This housing holds a robot's right driven wheel and its swinging gearbox arm, and keeps out floor dust. Coordinates start on the floor below the axle: x outboard, y rearward, z up. The wheel, 90 by 25 mm, is centred at (35, 0, 45). The arm turns on a 6 mm pin along x at y −95, z 33, where it is 44 mm wide. It lifts 6°, drops 9°, and its flat top, 37 mm wide, is 80 mm high at rest. A stop at full lift must take 130 N. A 16 mm coil spring stands on the arm at x = y = 0 and pushes up at z 120 with up to 30 N; it goes in last, from above. The arm's motor is plugged in from above at x 0, y −96. On the arm's top stands a cam 6 mm thick, from y −55 to −30 and up to z 124 at rest. A microswitch follows it, with its two screws at (y, z) = (−30.4, 129.9) and (−22.4, 124.7) and its seat at x 4.2. Three chassis bosses end at z 37, at (−38, 20), (20, 59) and (4, −120). 4,000 a year.

The arm and wheel come in from below, so the case is a hood open at the bottom, which is also the way a plain mould opens. It is ABS with 2.5 mm walls and 1° of draft.

The roof's inside is at 102 mm. The wheel's top reaches 100 mm at full lift, so 2 mm remain. In front the case narrows to a neck whose two walls carry the pivot pin close beside the arm.

A tower over the axle rises to 120 mm. Its 17.5 mm bore lets the spring drop in and centres it, and two bosses take the screws of a cap.

The upper stop is a rib that reaches 15.5 mm down from the roof and grows out of the inboard wall. The wall takes the blow, and the roof that carries the microswitch is spared.

The switch sits on an upright fin. Its screw holes and the pin's holes run across the mould's pull, so they are made afterwards in one jig, which also fixes the switch's distance from the pivot. Three ears meet the chassis.

Left open, the cam's slot, 8.4 by 46 mm, and the opening for the motor's lead, 24 by 33 mm, would let dust from the wheel straight into the robot. So two strips of soft brush are glued under the roof along the slot before the arm goes in, and their bristles meet in its middle. Their backs are no wider than 4 mm, as a cable tie's hole lies that close to the slot. A foam pad of 32 by 38 mm is stuck over the other opening once the motor is plugged in. It is slit lengthwise from its rear edge, so that it slips round the lead and lets it follow the arm.

The part in FreeCAD (millimetres):

```python
"""Right wheel case. It is drawn as the left one, with x outboard, and mirrored at the end, so that in the result outboard is -x."""

import FreeCAD as App
import Part
from FreeCAD import Vector
from math import atan2, cos, radians, sin, tan

X, Y, Z = Vector(1, 0, 0), Vector(0, 1, 0), Vector(0, 0, 1)
THIN = 2.5
DRAFT = 1
BOSS_D = 6.4
PILOT = 2.3
CLEAR = 3.3
FLOOR_Z1 = 27
PIVOT_Y = -95
PIVOT_Z = 33
PIVOT_D = 6
ARM_UP = 6
BOX_TOP = 80
SPRING_D = 16
SPRING_FITTED = 40
CASE_ROOF, CASE_NECK, CASE_NOSE, CASE_TIE = 102, 22.6, -110, (-14, -55)
UP_STOP_X, UP_STOP_L = -18.5, 10  # the upper stop grows from the inboard wall, so that its load spares the roof under the drop switch
SPRING_TOP = BOX_TOP + SPRING_FITTED
CAP_SCREW_X = 17.5
CASE_EARS = [(-38, 20), (20, 59), (4, -120)]
SUB_MICROSWITCH_LEVER_HX = -8.6  # lever's hinge along x
SUB_MICROSWITCH_LEVER_HY = 7.6  # lever's hinge above the mounting holes
SUB_MICROSWITCH_LEVER_REACH = 16  # lever's length from its hinge
SUB_MICROSWITCH_LEVER_LIFT = 12.5  # lever's slope at rest
SUB_MICROSWITCH_LEVER_ROLLER = 4.8  # roller diameter, 0 for a plain lever
SUB_MICROSWITCH_LEVER_RISE = 3.4  # roller's axis above the lever
SUB_MICROSWITCH_LEVER_PITCH = 9.5  # between the mounting holes
DROP_PITCH = SUB_MICROSWITCH_LEVER_PITCH
DROP_FREE = SUB_MICROSWITCH_LEVER_LIFT
DROP_HINGE = Vector(SUB_MICROSWITCH_LEVER_HX, SUB_MICROSWITCH_LEVER_HY, 0)
DROP_ROLLER = Vector(SUB_MICROSWITCH_LEVER_REACH, SUB_MICROSWITCH_LEVER_RISE, 0)
DROP_PRESSED = 9
CAM_R = 102
CAM_ANGLE = 57.5
FIN_X, FIN_T, FIN_W, FIN_TOP, FIN_PILOT = 4.2, 4.4, 16, 134, 1.8  # the switch's seat on the wheel case


def stud(at, d, length, draft=DRAFT):
    """A round upright post, d across at its start, that narrows by the draft (or widens, if that is negative)."""
    return Part.makeCone(d / 2, d / 2 - length * tan(radians(draft)), length, at)


def shape(points, z, grow=0):
    """A wire at height z from corners (x, y, radius), counter-clockwise, with its sides moved outwards by grow."""
    corners = []
    for i, (x, y, r) in enumerate(points):
        x0, y0, _ = points[i - 1]
        x1, y1, _ = points[(i + 1) % len(points)]
        before = Vector(x - x0, y - y0, 0).normalize()
        after = Vector(x1 - x, y1 - y, 0).normalize()
        turn = atan2(before.cross(after).z, before.dot(after))
        corner = Vector(x, y, z) + (before - after) * (grow / sin(turn))
        if r:
            r += grow if turn > 0 else -grow
        half = abs(turn) / 2
        inward = (after - before).normalize()
        corners.append((corner - before * (r * tan(half)),
                        corner + inward * (r / cos(half) - r),
                        corner + after * (r * tan(half)),
                        r))
    edges = []
    for i, (start, middle, end, r) in enumerate(corners):
        if r:
            edges.append(Part.Arc(start, middle, end).toShape())
        edges.append(Part.LineSegment(end, corners[(i + 1) % len(corners)][0]).toShape())
    return Part.Wire(edges)


def drafted(points, z, height, draft=DRAFT, grow=0):
    """An outline that stands at height z and narrows as it rises (or hangs, if height is negative)."""
    foot = shape(points, z, grow)
    if not draft:
        return Part.Face(foot).extrude(Z * height)
    top = shape(points, z + height, grow - abs(height) * tan(radians(draft)))
    return Part.makeLoft([foot, top], True, True)


def pad(at, w, h, r, height, draft=DRAFT):
    x, y, z = at
    points = [(x - w / 2, y - h / 2, r), (x + w / 2, y - h / 2, r), (x + w / 2, y + h / 2, r), (x - w / 2, y + h / 2, r)]
    return drafted(points, z, height, draft)


def holes(spots, way, d, depth):
    return [Part.makeCylinder(d / 2, depth, p, way) for p in spots]


CASE_EAR_Z = FLOOR_Z1 + 10


def swung(y, z, angle):
    """A point of the arm when its wheel has risen by that angle."""
    return App.Rotation(X, angle).multVec(Vector(0, y - PIVOT_Y, z - PIVOT_Z)) + Vector(0, PIVOT_Y, PIVOT_Z)


CAM_OUT = App.Rotation(X, CAM_ANGLE).multVec(Y)
DROP_SEAT = (App.Placement(CAM_OUT * (CAM_R + SUB_MICROSWITCH_LEVER_ROLLER / 2) + Vector(0, PIVOT_Y, PIVOT_Z),
                           App.Rotation(X.cross(CAM_OUT), CAM_OUT * -1, X, "ZXY"))
             * App.Placement((DROP_HINGE + App.Rotation(Z, DROP_FREE - DROP_PRESSED).multVec(DROP_ROLLER)) * -1, App.Rotation()))


def case_body(grow):
    """Wheel well and spring tower."""
    plan = [(-29, 50, 5), (-29, -25, 8), (-CASE_NECK, -35, 8), (-CASE_NECK, CASE_NOSE, 10), (CASE_NECK, CASE_NOSE, 10), (CASE_NECK, -49, 5), (52, -49, 3), (52, 50, 3)]
    return [drafted(plan, FLOOR_Z1, CASE_ROOF - FLOOR_Z1 + grow, grow=grow),
            stud(Z * (CASE_ROOF - 1), SPRING_D + 10 + 2 * grow, SPRING_TOP - THIN - CASE_ROOF + 1 + grow)]


DROP_SCREWS = [DROP_SEAT.multVec(Vector(s * DROP_PITCH / 2, 0, FIN_X)) for s in (1, -1)]
CAP_SCREWS = [Vector(s * CAP_SCREW_X, 0, SPRING_TOP) for s in (1, -1)]


def switch_fin():
    """Its seat is square to the pivot; the draft is all on its back and edges."""
    root = (FIN_X, DROP_SEAT.Base.y, CASE_ROOF + THIN)
    fin = pad(root, 2 * FIN_T, FIN_W, 1, FIN_TOP - CASE_ROOF - THIN)
    return fin.common(Part.makeBox(10, 50, FIN_TOP - CASE_ROOF, Vector(FIN_X, -50, CASE_ROOF)))


def cap_bosses():
    """Screw bosses on both sides of the spring tower, from its top down into the roof."""
    height = SPRING_TOP - CASE_ROOF - 1
    root_d = BOSS_D + 2 * height * tan(radians(0.6))
    boss = stud(Vector(-CAP_SCREW_X, 0, SPRING_TOP - height), root_d, height, 0.6)
    return [boss, boss.rotated(Vector(0, 0, 0), Z, 180)]


def make_left_wheel_case():
    stop = swung(-28, BOX_TOP - 0.2, ARM_UP)
    well, tower = case_body(THIN)
    case = well.fuse([tower] + [pad((x, y, CASE_EAR_Z), 17.4, 17.4, 1, THIN) for x, y in CASE_EARS])
    case = case.cut(case_body(0))
    case = case.cut(holes([Vector(x, y, CASE_EAR_Z) for x, y in CASE_EARS], Z, CLEAR, THIN))
    case = case.cut(holes([Z * SPRING_TOP], Z * -1, SPRING_D + 1.5, THIN))  # the spring drops in from above, and this bore centres it
    case = case.fuse(cap_bosses())
    case = case.cut(holes(CAP_SCREWS, Z * -1, PILOT, 14))
    case = case.fuse([pad((UP_STOP_X, stop.y - 0.9, CASE_ROOF), UP_STOP_L, 2.3, 0, stop.z - CASE_ROOF),  # upper stop
                      switch_fin()])
    case = case.cut([pad((0, -41, CASE_ROOF), 2 * FIN_X, 46, 1, THIN, 0), pad((0, -91.5, CASE_ROOF), 24, 33, 4, THIN, 0)])  # for the cam and the motor lead; brush strips and a slit foam pad close them
    case = case.cut(holes([Vector(*CASE_TIE, CASE_ROOF) + X * (s * 4) for s in (1, -1)], Z, 3.5, THIN))  # for a cable tie
    case = case.cut(holes([Vector(-30, PIVOT_Y, PIVOT_Z)], X, PIVOT_D, 60))
    case = case.cut(holes(DROP_SCREWS, X, FIN_PILOT, FIN_T))  # in one jig with the pivot's bores
    return case.removeSplitter()


left = make_left_wheel_case()
result = left.mirror(Vector(0, 0, 0), X)
Part.show(result)
```
